Two drives in each calf tilt the foot through push rods. This part joins a drive's output to its rod.

Measure from the output face, on the drive's axis. The output has a 44 mm pilot, eight M4 threads 9.5 mm deep on a 34 mm circle at ±29°, ±58°, ±122° and ±151°, and a 4 mm dowel at 180° that stands 4 mm out. The drive's case, 68 mm across, begins 2.5 mm behind the output face.

The rod's ball must lie 48 mm from the axis at 0°, and 13 mm behind the output face, beside the case. It comes with an M8 stud whose collar is 8.5 mm from the ball's centre.

Peak torque is 80 N m either way, which is 1.67 kN at the ball, square to the arm. The rod swings up to 47° from square. A shell passes outside, so on that side keep within 10 mm of the output face at the axis, and within 5 mm at the ball. Make 400 a year.

The ball sits to one side of the arm, so the rod twists the arm as well as bending it. That settles the material.

The hub is a 7 mm plate on the output face, with a rim 1.5 mm deep round the pilot. The screws' heads are sunk, so nothing stands further out than the plate. From 38 mm outward, 4 mm clear of the case's rim, the tip steps back beside the case. Its face lies 4.5 mm behind the output face, which puts the ball at 13 mm. The tip is 8 mm thick, so it stands only 3.5 mm out on the shell's side, and is threaded M8 right through.

Between hub and tip the neck is 5 mm thick and 24.7 mm wide at its narrowest. There 1.67 kN × 14 mm = 23 N m of twist gives about 130 MPa of shear. At the ends of travel the rod also pulls along the arm, which adds some 240 MPa of bending. Heat-treated 42CrMo4 carries that repeatedly; aluminium would not. Steps on both faces make it a milled piece.

CAD program (build123d, mm):

```python
"""Crank."""

import math
from types import SimpleNamespace as Sizes
from build123d import *

PITCH = {2.5: 0.45, 3: 0.5, 4: 0.7, 5: 0.8, 6: 1, 8: 1.25, 12: 0.75, 16: 1}
CLEAR = {2.5: 2.9, 3: 3.4, 4: 4.5, 5: 5.5, 6: 6.6}
SPOT_FACE = {2.5: 5, 3: 6.5, 4: 8, 5: 9.5, 6: 11}
LEAD = 0.5
ARM = Sizes(name="Arm", case=68, pilot=44, nose=2.5, race=11.5, race_r=23, vee=2.4, gear=22, flange=25, ring=33, body=54, spigot=50, back=57, board_z=59, end=67.5,
            bolt=3, bolts=8, bolt_r=30, bolt_seat=7, bolt_length=25, case_dowel=(3, 12), out_bolt=4, out_r=17, out_at=(29, 58, 122, 151), out_thread=9.5, dowel=4, dowel_length=10,
            cup=(43.2, 41.7, 27, 7, 33.5), wave=(26.5, 32.5), wave_seat=18, input_ring=23, input_boss=31, stator=(50, 35, 36, 52), groove=(27, 48.6, 52.6), rotor=(34, 28, 38, 50), iron=50, web=48.5,
            bearing=(15, 24, 5), bearing_name="6802", bearing_z=49, shaft_bore=12, tube=(10, 7.5, 9), tube_z=4, tube_seat=18, tube_bearing=(10, 15, 4), tube_bearing_name="6700",
            rings=(18.5, 20, 26), board=(48, 13), posts=(90, 270), post_r=19.5, lead=(6, 4.4, 4.5), lead_r=20, phases=(1.4, 1.4), pad=(103, 257), inlet=(17.5, 305),
            plug=(13.6, 5), plug_r=22, socket_depth=8.2, plugs={-1: 7.5, 0: 14.8, 1: 10}, cable=4, socket=Sizes(flange=37.5, wall=2.5, floor=73, bottom=78, bolt=4, spots=(11, 10), window=16), ratio=100)
DOWEL_AT = 180
ANKLE_DRIVES, ANKLE_DRIVE_Y = (-152, -222), -9
SHIN_HALF = 6
CRANK = 48
ROD_X = 18
BALL_NECK = 8.5
ROD_D = 8
ARM_PLATE = 7
ARM_CLAMP = 2.8
X = Vector(1, 0, 0)
Z = Vector(0, 0, 1)
CUT = Mode.SUBTRACT
FAR = 400


def polar(r, degrees):
    return r * math.cos(math.radians(degrees)), r * math.sin(math.radians(degrees))


def outline(points):
    """A flat face through (u, v) corners; a third number rounds that corner."""
    face = Face(Wire.make_polygon([p[:2] for p in points]))
    for u, v, r in (p for p in points if len(p) > 2):
        face = face.fillet_2d(r, [face.vertices().sort_by_distance((u, v, 0))[0]])
    return face if face.normal_at().Z > 0 else -face


def prism(axis, shape, start=-FAR, end=FAR):
    """An outline drawn from the side (X: y, z), the front (Y: x, z) or above (Z: x, y), extruded from start to end."""
    plane = {0: Plane.YZ, 1: Plane.XZ, 2: Plane.XY}[list(axis).index(1)]
    face = outline(shape) if isinstance(shape, list) else shape.face()
    return Solid.extrude((plane * face).translate(axis * start), axis * (end - start))


def rod(d, at, way, length):
    return Solid.make_cylinder(d / 2, length, Plane(at, z_dir=way))


def block(x0, x1, y0, y1, z0, z1):
    return Solid.make_box(x1 - x0, y1 - y0, z1 - z0, Plane((x0, y0, z0)))


def turned(profile, way=Z, at=(0, 0, 0)):
    """A profile of (radius, distance along way) revolved about way."""
    return Plane(at, z_dir=way) * Solid.revolve(Plane.XZ * outline(profile), 360, Axis.Z)


def belt(circles):
    """The outline of a belt laid anticlockwise round circles (u, v, r); a negative radius bends it inward, 0 is a corner."""
    spans = []
    for (u, v, r), (u2, v2, r2) in zip(circles, circles[1:] + circles[:1]):
        angle = math.atan2(v2 - v, u2 - u) - math.acos((r - r2) / math.hypot(u2 - u, v2 - v))
        out = Vector(math.cos(angle), math.sin(angle))
        spans.append((Vector(u, v) + out * r, Vector(u2, v2) + out * r2))
    edges = []
    for (_, _, r), before, after in zip(circles, spans[-1:] + spans, spans):
        if r and (before[1] - after[0]).length > 1e-6:
            edges.append(Edge.make_tangent_arc(before[1], before[1] - before[0], after[0]))
        edges.append(Edge.make_line(*after))
    return Face(Wire(edges))


def hole(kind, d, at, way, depth):
    """kind: "drill", "flat" (a counterbore), "sink" (a countersink d across), "ream", "blind ream", "tap", "blind tap" or "seat" (bored, with a lead-in)."""
    return Sizes(kind=kind, d=d, at=Vector(at), way=Vector(way), depth=depth)


def hole_shape(h):
    if h.kind == "blind tap":  # the tap drill goes three pitches further
        core, end = (h.d - PITCH[h.d]) / 2, h.depth + 3 * PITCH[h.d]
        return turned([(0, 0), (h.d / 2, 0), (h.d / 2, h.depth), (core, h.depth), (core, end), (0, end)], h.way, h.at)
    if h.kind == "blind ream":
        return turned([(0, 0), (h.d / 2, 0), (h.d / 2, h.depth), (0, h.depth + .3 * h.d)], h.way, h.at)
    if h.kind == "seat":
        return turned([(0, 0), (h.d / 2 + LEAD, 0), (h.d / 2, LEAD), (h.d / 2, h.depth), (0, h.depth)], h.way, h.at)
    if h.kind == "sink":
        return turned([(0, 0), (h.d / 2, 0), (0, h.d / 2)], h.way, h.at)
    return rod(h.d, h.at, h.way, h.depth)


def drilled(builder, holes):
    """Makes the holes in the piece that is being built. The piece keeps its blank and its list of holes for the machine programs."""
    blank = builder.part
    for kinds in (("seat", "flat", "sink"), ("drill", "ream", "blind ream", "tap", "blind tap")):
        if shapes := [hole_shape(h) for h in holes if h.kind in kinds]:
            add(shapes, mode=CUT)
    builder.part.blank, builder.part.holes = blank, holes
    return builder.part


def out_bolts(d, angles=None):
    """The output's threads, or those at the angles."""
    return [polar(d.out_r, a) for a in angles or [s * a for s in (1, -1) for a in d.out_at]]


def pocket(d):
    return d.nose - 1


def seat_plane(at, way, cable):
    """A drive's own frame: its output face at at, its rear toward way, its cable leaving toward cable."""
    return Plane(at, x_dir=cable, z_dir=way)


def output_holes(d, seat, plate, clamp=None, angles=None, deep=None):
    """Where a link of that thickness sits on a drive's output: pilot, dowel and screws, whose heads are sunk if they clamp less than the plate."""
    at, way, deep = seat.from_local_coords, -seat.z_dir, deep or pocket(d)
    return [hole("seat", d.pilot, at((0, 0, deep)), way, deep), hole("ream", d.dowel + .02, at((*polar(d.out_r, DOWEL_AT), 0)), way, plate),
            *(hole("drill", CLEAR[d.out_bolt], at((*p, 0)), way, plate) for p in out_bolts(d, angles)),
            *(hole("flat", SPOT_FACE[d.out_bolt], at((*p, -plate)), -way, plate - clamp) for p in out_bolts(d, angles) if clamp)]


ANKLE_HOUSINGS = [seat_plane((s * (ARM.flange + SHIN_HALF), ANKLE_DRIVE_Y, z), -s * X, lead) for s, z, lead in zip((1, -1), ANKLE_DRIVES, ((0, *polar(1, 120)), -Z))]


def make_crank():
    """Its tip, which takes the ball stud, is set in past the drive's rim."""
    face = ANKLE_HOUSINGS[0].origin.X - ROD_X - BALL_NECK
    with BuildPart() as crank:
        add(prism(Z, belt([(0, 0, 25), (CRANK, 0, ROD_D)]), -ARM_PLATE, face))
        add([block(-FAR, CRANK - ROD_D - 2, -FAR, FAR, pocket(ARM), FAR), block(27, FAR, -FAR, FAR, -FAR, face - ROD_D)], mode=CUT)
        return drilled(crank, [*output_holes(ARM, Plane.XY, ARM_PLATE, ARM_CLAMP), hole("tap", ROD_D, (CRANK, 0, face), -Z, ROD_D)])


result = make_crank()
```
